A robot's head rolls through 240°, and its 4.5 mm cable harness rolls with it in a fixed trough, 6 mm wide inside, at 84 mm radius. This part turns with the head, closes the trough and supports the moving leg, which grows to about 140° of arc. From the rotor's rear face the trough's edge lies 13 mm back. The harness enters the rotor through a 14 mm hole at 84 mm radius, whose grommet has a lip 16 mm across and 1.5 high; it must not bend tighter than 15 mm, and a flat bar with two M3 screws 16 mm apart holds it there against 10 N. M4 screws come at 80 mm radius, 30°, 75° and 145° on from the hole. Fixed ears pass at 75.5 mm radius, and a cover starts at 100. Yearly need: 30.

The part is a curved rail with a cable bend worked into one end. At 30 a year that shape is printed in PA12, which also lets the harness slide without wear on its jacket.

The rail is 12 mm high, so it runs 1 mm clear of the trough. It covers nearly 160°, enough for the longest leg. Its section is a C with 2 mm walls, open toward the axis and reaching out to 90 mm radius. Above the foot it is cut back to 77 mm radius, which lets the ears pass.

At the hole, a solid seat has a groove with a 15 mm bend. The groove is 4 mm deep, so the bar squeezes the harness by 0.5 mm. Two holes beside it take threaded inserts. A recess of 17 mm clears the grommet's lip. The M4 heads sink into the rail and bear on 2 mm of floor.

CAD program (build123d, mm):

```python
"""Harness track."""

import math
from collections import namedtuple
from functools import cache
from build123d import *

sin, cos, tan = (lambda angle, f=f: f(math.radians(angle)) for f in (math.sin, math.cos, math.tan))
CUT = Mode.SUBTRACT
CLEARANCE = {2: 2.4, 3: 3.4, 4: 4.5, 5: 5.5, 6: 6.6}
COUNTERBORE = {3: 6, 4: 7.5, 5: 9.5, 6: 11}
INSERT_L = {3: 4, 4: 6}
SHELL = [(189, -3), (186.5, 45), (108, 292)]  # outline of the rotor's shell: radius, depth; the last depth is that of the rotor's rear face
LEGS = (35, 105, 150, 210, 255, 325)
LEG_R = 80
HARNESS_HOLE = (-84, 0, 14)
GUIDE_WALL = 1.2
GUIDE_Z = (305, 344)
TRACK_ANGLES, TRACK_R, TRACK_FOOT, TRACK_WALL, TRACK_GAP = (171, 331), (78, 90), 76, 2, 1
HARNESS_D, HARNESS_BEND, HARNESS_TOE, HARNESS_SQUEEZE = 4.5, 15, 6, 0.5
CAP, CAP_AT, CAP_SCREWS = (24, 9, 3), (2, 7.5), 8  # the clamp at each end of the harness, and its place on the bend


def outline(*corners):
    """A face through corners (x, y), each rounded if it has a radius as well."""
    with BuildSketch() as face:
        Polygon(*[corner[:2] for corner in corners], align=None)
        for x, y, *radius in corners:
            if radius:
                fillet(face.vertices().sort_by_distance((x, y, 0))[0], radius[0])
    return face.sketch


def block(xs, ys, zs, corner=0, mode=Mode.ADD):
    """A block between two planes on each axis, with its upright edges rounded."""
    with BuildPart() as solid:
        with BuildSketch(Plane.XY.offset(min(zs))):
            with Locations((sum(xs) / 2, sum(ys) / 2)):
                size = abs(xs[1] - xs[0]), abs(ys[1] - ys[0])
                RectangleRounded(*size, corner) if corner else Rectangle(*size)
        extrude(amount=abs(zs[1] - zs[0]))
    add(solid.part, mode=mode)


def turned(*section, mode=Mode.ADD):
    """A body of revolution about z, from corners (diameter, z)."""
    with BuildPart() as solid:
        with BuildSketch(Plane.XZ):
            Polygon(*[(d / 2, z) for d, z in section], align=None)
        revolve(axis=Axis.Z)
    add(solid.part, mode=mode)


def rod(d, z0, z1, mode=Mode.ADD):
    turned((0, z0), (d, z0), (d, z1), (0, z1), mode=mode)


def hole(d, depth):
    """Every hole enters at z = 0 and runs toward -z."""
    rod(d, 0, -depth, CUT)


def counterbore(d, depth):
    rod(d, 0, -depth, CUT)


def bolt_hole(m, depth, sink=0):
    hole(CLEARANCE[m], depth)
    if sink:
        counterbore(COUNTERBORE[m], sink)


def insert_hole(m):
    hole(m + 1, INSERT_L[m] + 2)


def both(size):
    return -size, size


def around(middle, size):
    return middle - size / 2, middle + size / 2


def circle(r, angles, z=0):
    return [(r * cos(a), r * sin(a), z) for a in angles]


ALONG = Plane.YZ.location  # z runs along x
HARNESS_R, TRACK_Z = -HARNESS_HOLE[0], (SHELL[2][1], GUIDE_Z[0] - TRACK_GAP)
End = namedtuple("End", "frame way")
FIXED_END, MOVING_END = (End(Rot(0, 0, angle) * Location((HARNESS_R, 0, z), (0, 0, HARNESS_TOE)), way)
                         for angle, z, way in ((0, GUIDE_Z[1] - GUIDE_WALL - HARNESS_D / 2, 1), (180, TRACK_Z[1] + HARNESS_D / 2, -1)))
CAP_SEAT = HARNESS_D / 2 - HARNESS_SQUEEZE


def cap_seat(end):
    return end.frame * Pos(CAP_SEAT, CAP_AT[0], end.way * CAP_AT[1]) * ALONG


def cap_screws(end):
    return [cap_seat(end) * Pos(x, 0) for x in both(CAP_SCREWS)]


def harness_seat(end):
    """A groove for the bend, open outward and shallower than the harness, and holes for the clamp's inserts."""
    with BuildSketch(Plane(end.frame * Pos(-HARNESS_D / 2, 0, 0) * ALONG)) as groove:
        with Locations((HARNESS_BEND, end.way * HARNESS_BEND)):
            Circle(HARNESS_BEND + HARNESS_D / 2)
            Circle(HARNESS_BEND - HARNESS_D / 2, mode=CUT)
        Rectangle(2 * HARNESS_BEND, 2 * HARNESS_BEND, mode=Mode.INTERSECT)
    extrude(groove.sketch, amount=HARNESS_BEND, mode=CUT)
    with Locations(*cap_screws(end)):
        insert_hole(3)


TRACK_LEGS = [angle for angle in LEGS if TRACK_ANGLES[0] < angle < TRACK_ANGLES[1]]


@cache
def make_harness_track():
    """Turns with the rotor, on three M4 screws, and closes the trough: the harness's moving leg lies on it, and is clamped to it.
    The origin lies on the roll axis, 292 before the rotor's rear face, and z runs back. From the hole, at 180 degrees, the leg runs anticlockwise as seen from behind."""
    (inner, outer), (front, back), ys = TRACK_R, TRACK_Z, around(CAP_AT[0], CAP[0] + 2)
    with BuildPart() as track:
        with BuildSketch(Plane(Rot(0, 0, TRACK_ANGLES[0]) * Plane.XZ.location)):
            add(outline((TRACK_FOOT, front), (outer, front), (outer, back), (inner, back), (inner, back - TRACK_WALL), (outer - TRACK_WALL, back - TRACK_WALL),
                        (outer - TRACK_WALL, front + TRACK_WALL), (TRACK_FOOT, front + TRACK_WALL)))
        revolve(axis=Axis.Z, revolution_arc=TRACK_ANGLES[1] - TRACK_ANGLES[0])
        with Locations(MOVING_END.frame * Pos(0, 0, -back - HARNESS_D / 2)):
            block((CAP_SEAT - 8.5, CAP_SEAT), ys, TRACK_Z)
            block((CAP_SEAT, outer), ys, TRACK_Z, mode=CUT)
            block(both(CAP[0]), (-CAP[0], ys[0]), TRACK_Z, mode=CUT)  # the track ends with the clamp's seat
        rod(2 * (inner - 1), front + TRACK_WALL, back, CUT)  # the fixed ears pass here
        harness_seat(MOVING_END)
        with Locations(HARNESS_HOLE[:2]):  # for the grommet's lip
            rod(HARNESS_HOLE[2] + 3, front, front + 2, CUT)
        with Locations(*circle(LEG_R, TRACK_LEGS, back)):
            bolt_hole(4, back - front)
            counterbore(8.2, back - front - TRACK_WALL)
    return track.part


result = make_harness_track()
```
